Close the end of a die-cast electronics shell that stands on top of a servo motor. Leads from the motor loop out of the shell's end on their way to the board, and the closure must give them room.

Requirements, with heights from the shell's base and widths from its middle:
- sealing face ±13.75 mm wide, 3.3 to 36.5 mm high, against a 0.4 mm rubber gasket;
- two M2.5 screws at ±11 mm, 19.5 mm high, heads 4.5 mm wide;
- leads need 6 mm beyond the shell's end, within ±5 mm and from 13 to 32 mm high;
- at most 11 mm may project from the shell, gasket included;
- a swivelling power socket beside it is turned by hand until it meets this piece;
- below it a toe of the shell, 3 mm high, reaches 9.5 mm out from the shell's end; the head of the toe's M3 screw stands up to 6 mm high and begins 3.4 mm out from that end;
- the shell screens the electronics, and this end must not open the screen;
- IP65, outdoors paint standard, 4,000 a year.

The cap must seal, screen and take a knock from the power socket's head, so it is metal. Die-cast aluminium A380 gives the hollow shape in one shot, and the piece is simple enough to need no machining at all: it is tumbled, and painted only with the whole unit once that is assembled. So the screw heads bear on bare metal, and the screws join the cap to the shell's screen past the rubber gasket; paint on the single cap would cut it off.

A plate 2.5 mm thick covers the sealing face. From it rises a hump 16 mm wide, 9 mm high over all, which with the gasket projects 9.4 mm. The plate's face lies 2.9 mm out, 0.5 mm short of the toe's screw head, and the hump starts 9 mm up, 3 mm above that head. Inside is a room 12 mm wide and 7 mm deep for the leads, with walls of about 2 mm all round.

The hump ends 8 mm from the middle. The screw heads begin at 8.75 mm, so they sit flat on the plate beside it.

The screw holes are cast by tapered pins, from 3 mm down to 2.9 mm, which clears M2.5. Outside faces have 2 to 3° of draft and the room 4°, so the cap leaves the die easily. Its top edges are rounded by 2 mm.

The model, in CadQuery:

```python
"""Interface cap, lying on its sealing face at z = 0: Y is the height from the shell's base, and Z points away from the shell."""

from math import radians, tan
import cadquery as cq

DRAFT = 1
DECK_X = (13.5, 41)
SHELL_W = DECK_X[1] - DECK_X[0]
SHELL_H = 36.5
CAP = 2.5
CAP_BUMP = 9
TOE = (13, 9.5, 3)
CAP_SCREWS = [(-11, 19.5), (11, 19.5)]


def oblong(x0, y0, x1, y1, r):
    return (
        cq.Sketch()
        .push([((x0 + x1) / 2, (y0 + y1) / 2)])
        .rect(x1 - x0, y1 - y0)
        .reset()
        .vertices()
        .fillet(r)
    )


def pin(d, depth):
    """A die's tapered pin, from just above z = 0 downward."""
    return (
        cq.Workplane("XZ")
        .polyline([(0, 1), (d / 2, 1), (d / 2 - (depth + 1) * tan(radians(DRAFT)), -depth), (0, -depth)])
        .close()
        .revolve(360, (0, 0, 0), (0, 1, 0))
    )


def cap_outline():
    return oblong(-SHELL_W / 2, TOE[2] + 0.3, SHELL_W / 2, SHELL_H, 1.5)


def cap_core():
    """The room for the leads."""
    return (
        cq.Workplane("XY")
        .placeSketch(oblong(-6, 11, 6, SHELL_H - 2.5, 2))
        .extrude(CAP_BUMP - 2, taper=4)
    )


bump = (
    cq.Workplane("XY")
    .workplane(offset=CAP - 0.5)
    .placeSketch(oblong(-8, 9, 8, SHELL_H - 0.2, 3))
    .extrude(CAP_BUMP - CAP + 0.5, taper=3)
)

cap = (
    cq.Workplane("XY")
    .placeSketch(cap_outline())
    .extrude(CAP, taper=2)
    .union(bump)
    .faces(">Z")
    .edges()
    .fillet(2)
    .cut(cap_core())
)
for x, y in CAP_SCREWS:
    cap = cap.cut(pin(3, CAP).translate((x, y, CAP)))

result = cap
```
